Inside a small survey boat a battery pack of 4.6 kg, 220 × 120 × 88 mm, is strapped down in a folded metal tray. Something soft has to lie between them, so that the pack neither rattles nor rubs on screw heads.

The tray is 225 × 125 mm inside, with a 2 mm radius where its floor meets the sides. Zero is the middle of the floor. M4 screw heads, 7.6 mm across and up to 2.2 mm high, stand at 85 mm aft, 18 mm forward and 101 mm forward, each 34 mm to left and right. A screwdriver must reach them with the cushion in place. The pack's handle leaves room for 7 mm under the pack. Set-downs reach 2 g, and some damp is likely. One per boat, 100 a year.

A flat mat of closed-cell foam is enough, since it takes up no water and grips the pack. At 100 a year it is laser-cut from sheet, with no die to pay for.

It is 5 mm thick. That stands 2.8 mm above the highest screw heads and keeps within the 7 mm under the pack. The outline is 219 × 119 mm, 3 mm clear of the tray's sides all round, so it lies flat inside the bend radius. The corners are rounded by 12 mm.

Six 10 mm holes clear the screw heads and let a driver through, so the mat can stay stuck to the tray when the tray is taken out. About 25,500 mm² remains under the pack: 45 N gives 1.8 kPa, and a 2 g set-down 3.5 kPa, a light load for such foam.

The model, in CadQuery:

```python
"""Battery pad."""

import cadquery as cq

SIDES = (-1, 1)  # starboard, port
M4_HEAD_CLEAR = 10
PACK_POSTS = [(458, 34 * side) for side in SIDES]
SHORT_POSTS = [(x, 34 * side) for x in (272, 375) for side in SIDES]  # posts under the tray; x runs forward from the boat's transom, as for PACK_X
SHARED_POSTS, SIDE_TRAY_POSTS = SHORT_POSTS[:2], SHORT_POSTS[2:]  # the fore pair's screws hold other trays, beneath this one
PACK = (220, 120, 88)
PACK_X = 357
PACK_TRAY_IN = (PACK[0] + 5, PACK[1] + 5)
PAD_T = 5
BATTERY_TRAY_SCREWS, BATTERY_TRAY_WINDOWS = ([(x - PACK_X, y) for x, y in posts] for posts in (SHARED_POSTS + PACK_POSTS, SIDE_TRAY_POSTS))


mat = (
    cq.Workplane("XY")
    .box(PACK_TRAY_IN[0] - 6, PACK_TRAY_IN[1] - 6, PAD_T, centered=(True, True, False))
    .edges("|Z")
    .fillet(12)
    .faces(">Z")
    .workplane(origin=(0, 0, PAD_T))
    .pushPoints(BATTERY_TRAY_SCREWS + BATTERY_TRAY_WINDOWS)
    .hole(M4_HEAD_CLEAR)
)

result = mat
```
